At each end of a resistor's heating element, something must centre it in its insulated box. Datum: box centre, x across, z up.

- Box: 52 wide inside. Its sides are half-round troughs, 9 high inside, that reach in to x = ±17.5; between them it is 10 high.
- Element: it ends in two tips, 1.9 thick about z = 0, from x = ±20.5 to ±25 and 1 mm long. Inward of the tips it is cut out between x = ±18, to 19 mm from its end, so sand can pass there from one face to the other. A flat plate closes the box right beyond the tips' ends.
- Leads: at one end, two of 2.4 mm pass at x = ±10.5, z = 1.5. They are half a metre long and already attached.
- Dry sand is poured in past this part and must reach both faces of the element.
- Live metal is close by, so this part must insulate; allow for 300 °C.

Two per resistor make 40,000 a year.

Heat and insulation call for mica, and the tips are 1 mm long, so a 1 mm sheet fills that depth exactly. A steel-rule die cuts the whole shape.

The outline is 51.5 x 8.5 mm with round ends, which leaves 0.25 mm of play in the half-round sides of the box. A slot in each end, 2.1 high, takes a tip with 0.1 mm of play above and below. The slots end at x = ±20.4, so they also centre the element sideways.

An opening 30 mm wide runs from 1 mm below the centre out through the upper edge. Sand pours through it, and because it is open at the top, the comb goes on round the attached leads without threading them. A strip 3.25 mm high remains below and ties the two sides together.

CAD program (CadQuery, mm):

```python
"""Comb, drawn flat about the box's centre: y here is the brief's z, up, and z runs through the sheet."""

import cadquery as cq

HEIGHT = 15
WALL = 2  # faces and flanges
CAVITY_W, CAVITY_H = 53, HEIGHT - 2 * WALL
MICA_T, PLATE_T, MICA_R = 0.5, 1, 0.5  # liners and spacers; end plates and combs; die-cut corners
PLAY = 0.25  # of plates and liners in the extruded cavity, and of the combs in the liners, a side
BOX_W = CAVITY_W - 2 * MICA_T
BOX_H = CAVITY_H - 2 * MICA_T
LINED_H = BOX_H - 2 * MICA_T
CARD_T = 0.7
TENON_X, TENON_PLAY = 20.5, 0.1  # the legs' tips, and their play in the combs
GATE_W, GATE_Z = 30, -1  # opening of the combs, for the sand and the leads
PACK = 2 * CARD_T + MICA_T

notches = (
    cq.Workplane("XY")
    .rarray(BOX_W, 1, 2, 1)
    .rect(BOX_W - 2 * (TENON_X - TENON_PLAY), PACK + 2 * TENON_PLAY)
    .extrude(PLATE_T)
)

gate = (
    cq.Workplane("XY")
    .center(0, GATE_Z + LINED_H / 2)
    .rect(GATE_W, LINED_H)
    .extrude(PLATE_T)
    .edges("|Z")
    .fillet(MICA_R)
)

comb = (
    cq.Workplane("XY")
    .slot2D(BOX_W - 2 * PLAY, LINED_H - 2 * PLAY)
    .extrude(PLATE_T)
    .cut(notches)
    .cut(gate)
)

result = comb
```
